This part lies across two rails near one end of a small robot and forms the base for a battery cradle and the main switch. Taking the robot's centreline as datum, M3 bolts at 16 mm on each side pass down through a cradle foot (22 mm along the robot, 9 mm across), this part and the 12 mm wide rail below; the switch's bracket, 14 mm wide, lies on top from the near bolt out to 48 mm on the near side, where a hand may press down with 10 N. The nearer tyre comes within 27.5 mm of the line of the bolts, and five are needed a year.

The battery's feet stand right over the rails, so its weight passes straight down and the shelf is only squeezed. The real load is a hand on the switch, out beyond the rail.

A plain rectangle of 4 mm plywood, laser-cut, does this. It is 30 mm wide. That gives the 22 mm feet a margin of 4 mm at each end and stays 12.5 mm clear of the tyre. It reaches 56 mm to the near side, so the whole switch bracket lies on wood, and only 23 mm to the far side, just past the rail.

The near rail's outer edge is 22 mm from the centreline, so 10 N at 48 mm has a lever of 26 mm: 260 N mm over 80 mm³ is 3.3 MPa.

Two 3.4 mm holes take the bolts. Between them is a window of 20 × 18 mm.

CAD program (CadQuery, mm):

```python
"""Battery shelf."""

import cadquery as cq

PLY = 4
M3_CLEAR = 3.4
TUBE = 12
PACKER_T = 4
RAIL_Y = TUBE + PACKER_T
SHELF_W = 30
SHELF_Y = (-56, 23)
SHELF_WINDOW = ((-10, 10), (-9, 9))


def between(x, y):
    """A rectangle from its two spans."""
    return (
        cq.Workplane("XY")
        .center(sum(x) / 2, sum(y) / 2)
        .rect(x[1] - x[0], y[1] - y[0])
    )


x = (-SHELF_W / 2, SHELF_W / 2)
y = SHELF_Y
holes = [(0, -RAIL_Y), (0, RAIL_Y)]
thickness = PLY

plate = (
    between(x, y)
    .extrude(thickness)
    .cut(between(*SHELF_WINDOW).extrude(thickness))
)
drills = cq.Workplane("XY").pushPoints(holes).circle(M3_CLEAR / 2).extrude(thickness)

result = plate.cut(drills)
```
